Body of an outdoor 32 A panel socket, flame-retardant, 100,000 a year. Depths run from the mouth, heights from the axis.

- Plug: shroud 57.3 mm, reaching depth 48, key at the bottom; locking-ring rims 80.6 mm across.
- Insert: seats at depth 49. Spigots on a 25 mm circle: 15 mm at the bottom, three of 13 mm.
- Rear cover: 47.6 mm across, seats at 51.5, with a 0.5 mm moulding stub on the axis. Two 2.9 mm screws at radius 20.5, 130° and −45°.
- Panel: 56 mm hole, M5 screws on 60 × 60 mm, gasket 72 mm square, 1.5 thick.
- Lid: 5 mm pin at depth 19, height 45, with a 6.2 mm head, 2 mm high, on the right; arms 23.2 mm over; foam face 0.3 mm before the mouth. It stops at 95°, 195 N per arm, 11 mm behind the pin and 9 mm below it. Its spring's 1.5 mm leg lies 7.7 mm right, at height 39, back to depth 38.

Ears, rims and stops take knocks, so I use unfilled PA6 V0. It is injection moulded with three slides round barrel and ears.

The bore tapers from 59.1 to 58.1 mm, which leaves the shroud 0.4 mm a side at the floor. The floor is 2.5 mm thick. Its holes are 13.3 mm and, at the bottom, 15.3 mm, so the insert fits one way only. A relief 0.8 mm deep clears the cover's stub.

Round the mouth a ridge 0.8 mm high presses 0.5 mm into the foam. Ribbed ears hold the pin. Beside each ear a lug meets the lid's arm flat at 95°. Between the ears a cross wall has a notch for the spring's leg and stops 1.8 mm short of them, so rain drains.

The flange is 75 mm square and 8.5 mm thick, cored from behind to avoid sink. Its gasket recess is 1.2 mm deep: the rim meets the panel at 20% squeeze.

CAD program (build123d, mm):

```python
"""Housing."""

from math import cos, radians, sin, tan
from build123d import *

DRAFT, WALL = 0.6, 2.5
SLOPE = tan(radians(DRAFT))
BORE_R = 29.55
POLE_R = 12.5
KEY_R, KEY_AT = 3.7, 31.7
PHASE_PIN, EARTH_PIN = 6, 8
POLES = {0: PHASE_PIN, 90: PHASE_PIN, 180: PHASE_PIN, 270: EARTH_PIN}
FACE = 3
FLOOR = FACE + 46  # room for a shroud 45 long
FLOOR_BACK = FLOOR + WALL
LIP, BARREL, RIDGE, RIDGE_HIGH, RIDGE_FLANK = 3, 2.6, (1.1, 1.9), 0.8, 20
RIM_R, RIM_FRONT, RIM_BACK, RIM_ENDS = 40.3, 2, 4.3, (9, 24.5)
COLLAR_R, COLLAR_BACK = 35.1, 10
FLANGE, FLANGE_R, FLANGE_EDGE, FLANGE_FRONT, FLANGE_BACK = 75, 5, 1.8, 45, 53.5
FIXING, FIXING_D = 60, 5.5
CORNERS, CORNER_R = 67.6, 1.1  # core pins behind the fixing bosses
FIELD, FIELD_AT = (10, 27), 27
RELIEF_R, RELIEF_DEEP = 2.5, 0.8  # behind the floor, room for the stub of the cover's sprue
HINGE_DEEP, HINGE_UP = HINGE = (19, 45)
EAR_IN, EAR_OUT, EAR_R, EAR_RIB, EAR_POCKET, EAR_FOOT = 11.7, 16.9, 5, 3, 2.5, 35.5
PIN_D = 5
PIN_HEAD_D = 6.2
PIN_HEAD = 2
LID_POSE, LID_OPEN = 60, 95
SPUR_BACK, SPUR_UP, STOP_AT, STOP_LONG = 8, 13, 30, 3.6
WALL_AT, WALL_TOP, DRAIN = 36.5, 39.8, 1.8  # the cross wall
ARM_IN = 8.7
GASKET = 72
GASKET_T = 1.5
GASKET_SEAT = FLANGE_BACK - 0.8 * GASKET_T  # the flange's rim meets the panel at a fifth of squeeze
WIRE = 1.5
COIL_R = 6
COIL_PITCH = 1.52
COILS = 10
LEG = 19
LEG_DIP = 6
COIL_OUT = COIL_R + WIRE / 2
COIL_ANGLE = COILS * 360 - LEG_DIP + LID_POSE
COIL_LONG = COIL_PITCH * COIL_ANGLE / 360
RIB = 2
SPIGOT = 7
FIT = 0.15
SCREW_R = 20.5
SCREW_HOLE = 3.2
SCREW_ANGLES = 130, -45  # the rear cover's two screws
COVER_R = 23.8


def across(depth):
    """The plane across the socket at a depth."""
    return Plane.XY.offset(-depth)


def side(x):
    """The side view at x, drawn as (depth, height)."""
    return Plane((x, 0, 0), x_dir=(0, 0, -1), z_dir=(1, 0, 0))


def above(height):
    """The view from above at a height, drawn as (x, depth)."""
    return Plane((0, height, 0), x_dir=(1, 0, 0), z_dir=(0, 1, 0))


def polar(radius, angle):
    return radius * cos(radians(angle)), radius * sin(radians(angle))


def turned(*profile):
    """A round body from (radius, depth) corners."""
    with BuildPart() as body:
        with BuildSketch(Plane.XZ):
            Polygon(*[(r, -depth) for r, depth in profile], align=None)
        revolve()
    return body.part


def post(radius, root, tip):
    """A round post or core pin that narrows by the draft from its root to its tip."""
    return turned((0, root), (radius, root), (radius - abs(tip - root) * SLOPE, tip), (0, tip))


def drafted(sketch, plane, amount, angle=DRAFT):
    """A sketch extruded from a plane, narrowing as it goes."""
    with BuildPart() as body:
        for face in (plane * sketch).faces():
            prism = Solid.extrude(face, plane.z_dir * amount)
            add(prism.draft(prism.faces().filter_by(plane, reverse=True), plane, angle if amount > 0 else -angle))
    return body.part


def mouth(off, blend=0):
    """The outline of bore and keyway, grown by off."""
    with BuildSketch() as outline:
        Circle(BORE_R + off)
        SlotCenterPoint((0, -KEY_AT / 2), (0, -KEY_AT), 2 * (KEY_R + off))
        if blend:
            fillet([v for v in outline.vertices() if v.Y < -1 and abs(Vector(v).length - BORE_R - off) < 0.01], blend)
    return outline.sketch


def ear():
    """The right hinge ear: a ribbed triangle between barrel and flange."""
    with BuildSketch() as outline:
        with BuildLine() as line:
            nose = CenterArc(HINGE, EAR_R, 180, -121)
            Polyline(nose @ 1, (FLANGE_FRONT, EAR_FOOT), (FLANGE_FRONT + 20, EAR_FOOT - 12), (HINGE_DEEP - EAR_R, 20), nose @ 0)
        make_face()
    with BuildSketch() as pocket:
        add(outline.sketch)
        offset(amount=-EAR_RIB)
        with Locations(HINGE):
            Circle(EAR_R + 0.6, mode=Mode.SUBTRACT)
        fillet(pocket.vertices().sort_by(Axis.Y)[-2:], 1.2)
    with BuildPart() as body:
        add(drafted(outline.sketch, side(EAR_IN - 1), EAR_OUT - EAR_IN + 1))
        fillet(body.edges().group_by(Axis.X)[-1], 0.4)
        add(drafted(pocket.sketch, side(EAR_OUT), -EAR_POCKET), mode=Mode.SUBTRACT)
        split(bisect_by=across(FLANGE_FRONT + 1))
    return body.part


def hinge_gap():
    """The room between the ears, in which the lid's arms swing."""
    with BuildSketch() as gap:
        Rectangle(2 * EAR_IN, FLANGE, align=(Align.CENTER, Align.MIN))
    return drafted(gap.sketch, above(BORE_R - 1), HINGE_UP, -DRAFT)


with BuildSketch() as flange:
    RectangleRounded(FLANGE, FLANGE, FLANGE_R)
with BuildSketch() as hollow:
    RectangleRounded(FLANGE - 2 * WALL, FLANGE - 2 * WALL, FLANGE_R - WALL)
    add(mouth(BARREL), mode=Mode.SUBTRACT)
    with GridLocations(FIXING + FIXING_D, FIXING + FIXING_D, 2, 2):  # the fixing bosses fill the corners
        RectangleRounded(2 * (FIXING_D + RIB), 2 * (FIXING_D + RIB), FIXING_D / 2 + RIB, mode=Mode.SUBTRACT)
with BuildSketch() as rims:  # bayonet rims for the ring of a watertight plug; flat behind
    with Locations((-RIM_ENDS[0], RIM_ENDS[1])):
        quarter = Rectangle(2 * RIM_R, 2 * RIM_R, align=(Align.MIN, Align.MAX))
    add(quarter.rotate(Axis.Z, 180))
    Circle(RIM_R, mode=Mode.INTERSECT)
    Circle(COLLAR_R)
    fillet([v for v in rims.vertices() if abs(v.Y) > 1], 0.8)
with BuildSketch() as stops:
    with Locations((0, STOP_AT)):
        Rectangle(2 * EAR_IN + 1, STOP_LONG)
        Rectangle(2 * ARM_IN - 0.4, STOP_LONG, mode=Mode.SUBTRACT)
with BuildSketch() as wall:
    with Locations((0, WALL_AT)):
        Rectangle(2 * (EAR_IN - DRAIN), WALL)

with BuildPart() as housing:
    extrude(across(RIM_BACK) * rims.sketch, RIM_BACK - RIM_FRONT)
    fillet(housing.edges().group_by(Axis.Z)[-1], 0.4)
    with BuildSketch(across(COLLAR_BACK)):  # the collar ends behind the rims
        Circle(COLLAR_R)
        split(bisect_by=Plane.XZ.offset(2 - RIM_ENDS[1]), keep=Keep.BOTTOM)
    extrude(amount=COLLAR_BACK - RIM_BACK)
    with BuildSketch(across(RIM_BACK)):  # ties from the rim to the ears
        Rectangle(2 * (EAR_IN + 2), RIM_R, align=(Align.CENTER, Align.MIN))
        Circle(COLLAR_R, mode=Mode.INTERSECT)
    extrude(amount=RIM_BACK - (HINGE_DEEP - EAR_R + 1))
    add(right := ear())
    mirror(right, Plane.YZ)  # the left ear
    add(hinge_gap(), mode=Mode.SUBTRACT)

    with BuildPart():  # the lid's spurs land flat on a lug at each ear
        add(drafted(stops.sketch, above(BORE_R - 1), HINGE_UP - BORE_R))
        with Locations(side(0) * Pos(*HINGE) * Rot(0, 0, -LID_OPEN)):
            Box(2 * SPUR_BACK, 4 * SPUR_UP, 2 * EAR_OUT, mode=Mode.SUBTRACT)
    with BuildPart():  # cross wall: rain runs out past its ends, and a notch seats the spring's leg
        add(drafted(wall.sketch, above(BORE_R), WALL_TOP - BORE_R))
        with Locations(side(COIL_LONG / 2) * Pos(*HINGE)):
            Box(4 * LEG, 2 * COIL_OUT, WIRE + 0.4, mode=Mode.SUBTRACT)

    plate = drafted(flange.sketch, across(FLANGE_FRONT), FLANGE_FRONT - FLANGE_BACK)
    add(plate.fillet(FLANGE_EDGE, plate.edges().group_by(Axis.Z)[-1]))
    extrude(across(RIM_FRONT) * mouth(BARREL), RIM_FRONT - FLANGE_FRONT - WALL)
    extrude(mouth(LIP), -RIM_FRONT)
    add(drafted(mouth(RIDGE[1]) - mouth(RIDGE[0]), across(0), RIDGE_HIGH, RIDGE_FLANK))
    add(drafted(mouth(0), across(0), -FLOOR), mode=Mode.SUBTRACT)

    with BuildPart(mode=Mode.SUBTRACT):  # marking field
        with BuildSketch(side(0)):
            with Locations((FIELD_AT, 0)):
                RectangleRounded(*FIELD, 1.5)
        extrude(amount=RIM_R)
        Cylinder(BORE_R + BARREL - 0.4, 2 * FLOOR, mode=Mode.SUBTRACT)

    # Cored back with sealing ring, fixing bosses and the seats of gasket and cover
    add(drafted(hollow.sketch, across(FLANGE_BACK), FLANGE_BACK - FLANGE_FRONT - WALL), mode=Mode.SUBTRACT)
    with BuildSketch(across(FLANGE_BACK)):
        RectangleRounded(GASKET + 0.4, GASKET + 0.4, FLANGE_R - 1)
    extrude(amount=FLANGE_BACK - GASKET_SEAT, mode=Mode.SUBTRACT)
    add(post(BORE_R - 0.3, FLANGE_BACK, FLOOR_BACK), mode=Mode.SUBTRACT)
    add(turned((COVER_R + 0.2, FLOOR_BACK), (COVER_R + 1.8, FLOOR_BACK), (COVER_R + 1.7, FLANGE_BACK), (COVER_R + 0.3, FLANGE_BACK)))
    add(post(RELIEF_R, FLOOR_BACK, FLOOR_BACK - RELIEF_DEEP), mode=Mode.SUBTRACT)
    with GridLocations(FIXING, FIXING, 2, 2):
        add(post(FIXING_D / 2 + (FLANGE_BACK - FLANGE_FRONT) * SLOPE, FLANGE_BACK, FLANGE_FRONT), mode=Mode.SUBTRACT)
    with GridLocations(CORNERS, CORNERS, 2, 2):
        add(post(CORNER_R, FLANGE_BACK, FLANGE_FRONT + WALL), mode=Mode.SUBTRACT)

    with BuildSketch(across(FLOOR)):  # a hole for each spigot; the larger one sets earth at 6 h
        for angle, pin in POLES.items():
            with Locations(polar(POLE_R, angle)):
                Circle((pin + SPIGOT) / 2 + FIT)
        with Locations(*[polar(SCREW_R, angle) for angle in SCREW_ANGLES]):
            Circle(SCREW_HOLE / 2)
    extrude(amount=-WALL, mode=Mode.SUBTRACT)

    with Locations(side(EAR_OUT) * Pos(*HINGE)):
        CounterBoreHole(PIN_D / 2, PIN_HEAD_D / 2 + 0.15, PIN_HEAD)

result = housing.part
```
